- Job: clamp a folding propeller on its shaft adapter and cover the end of the thread at the very front of a hand-launched UAV.
- The adapter's M8 thread stands 10 mm proud of the washer on which the nut seats.
- That washer is 16 mm across.
- It turns at up to 11,000 rpm. The motor's peak torque is 0.48 N m, in the direction that tightens the nut. The speed controller also brakes the propeller electrically, so that it folds, and this pulls the nut the other way.
- Propellers are changed outdoors with an ordinary 13 mm spanner.

A 13 mm spanner suggests starting from 13 mm hexagon bar, so the flats need no milling. The nut is sawn from aluminium bar and turned. Aluminium keeps the spinning mass at the nose low.

The hexagon remains over the first 6 mm. Beyond it the body is 12.5 mm round, and from 9 mm on it curves in to a 3 mm flat at the tip, 20 mm from the seat. This gives the person launching a blunt nose instead of a bare thread end.

The M8 thread is 12 mm deep, so the 10 mm stud can't bottom before the nut clamps. The 6.8 mm drilling goes on to 14 mm to give the tap room. About 2 mm of metal remains round its end, where the nose is already curving in.

Under braking only the nut's tightness holds it, so tighten it to 5 N m at every propeller change: on an ordinary spanner, a pull of 40 N at 125 mm from the nut's axis. With the usual torque factor of 0.2 that clamps with about 3.1 kN, and undoing the nut then takes about 3.8 N m, nearly eight times the motor's peak torque.

The model, in CadQuery:

```python
"""Spinner nut."""

import math

import cadquery as cq

NUT_L, NUT_AF, NUT_HEX_L, NUT_D, NUT_NOSE = 20, 13, 6, 12.5, 11
NUT_THREAD_L, NUT_DRILL, NUT_DRILL_L = 12, 6.8, 14
PROP_THREAD = 8
NUT_TIP_R, NUT_ARC_R = 1.5, 15

body = (
    cq.Workplane("XZ")
    .moveTo(0, 0)
    .lineTo(NUT_D / 2, 0)
    .lineTo(NUT_D / 2, NUT_L - NUT_NOSE)
    .radiusArc((NUT_TIP_R, NUT_L), -NUT_ARC_R)
    .lineTo(0, NUT_L)
    .close()
    .revolve(360, (0, 0), (0, 1))
)
hexagon = cq.Workplane("XY").polygon(6, NUT_AF / math.cos(math.pi / 6)).extrude(NUT_HEX_L)
thread = cq.Workplane("XY").circle(PROP_THREAD / 2).extrude(NUT_THREAD_L)  # M8
drill = cq.Workplane("XY").circle(NUT_DRILL / 2).extrude(NUT_DRILL_L)

nut = body.union(hexagon).cut(thread).cut(drill)

result = nut
```
